- Sheet of a servo rotor's core. The stack carries the magnets and closes their flux.
- Core length 70 mm, in two equal packs with one row of ten magnets each. The rows must stand 3° apart; one sheet shape for both is wanted.
- Shaft: seat ground to 30.03 mm, with a 6 mm wide key whose top lies 16.5 mm from the axis. It is 63 mm long with round ends.
- Magnets: inner radius 21.05 mm, with 0.05 mm of glue beneath; each spans 32.6° of its 36° pitch and needs locating sideways.
- Flux 0.6 mWb a pole, steady in the core, which turns with it.
- Peak torque 14.7 N m, both ways.
- 8,000 rotors a year.

Since the flux stands still in the core, eddy currents hardly matter. Plain DC01 in 1 mm sheets does, and 70 of them make the core: 560,000 a year, clearly work for a progressive die.

The outside is 42 mm. Half a pole's flux, 0.3 mWb, runs through 6 × 70 mm at 0.7 T, and through the 4.2 mm left over the keyway at 1.0 T.

Ten ribs, 1 mm wide and 0.6 mm high, stand in the gaps of about 1.2 mm between magnets and locate them. They are set so that a pole's middle stands 1.5° off the keyway. Turn the second pack over and its poles stand 1.5° the other way, which gives the 3°.

The bore is finished to 30 H7 for a press fit. The 6.1 mm keyway clocks the packs. Even if the fit gave no grip, the key would see 980 N on 1.5 × 57 mm, only 11 MPa.

The model, in build123d:

```python
"""Rotor lamination. Its poles stand half the rows' offset off the keyway; the rear pack goes on face down."""

from build123d import *

POLES = 10
ROW_OFFSET = 3
CORE_D = 42
CORE_BORE = 30
POLE_RIB = (1, 0.6)  # width, height
CORE_KEYWAY = (6.1, 16.8, 0.5)  # width, top, corner
ROTOR_SHEET_T = 1

with BuildPart() as sheet:
    with BuildSketch():
        Circle(CORE_D / 2)
        with PolarLocations(CORE_D / 2, POLES, ROW_OFFSET / 2 + 180 / POLES):
            RectangleRounded(2 * POLE_RIB[1], POLE_RIB[0], 0.25)
        Circle(CORE_BORE / 2, mode=Mode.SUBTRACT)
        RectangleRounded(CORE_KEYWAY[1], CORE_KEYWAY[0], CORE_KEYWAY[2], align=(Align.MIN, Align.CENTER), mode=Mode.SUBTRACT)
    extrude(amount=ROTOR_SHEET_T)

result = sheet.part
```
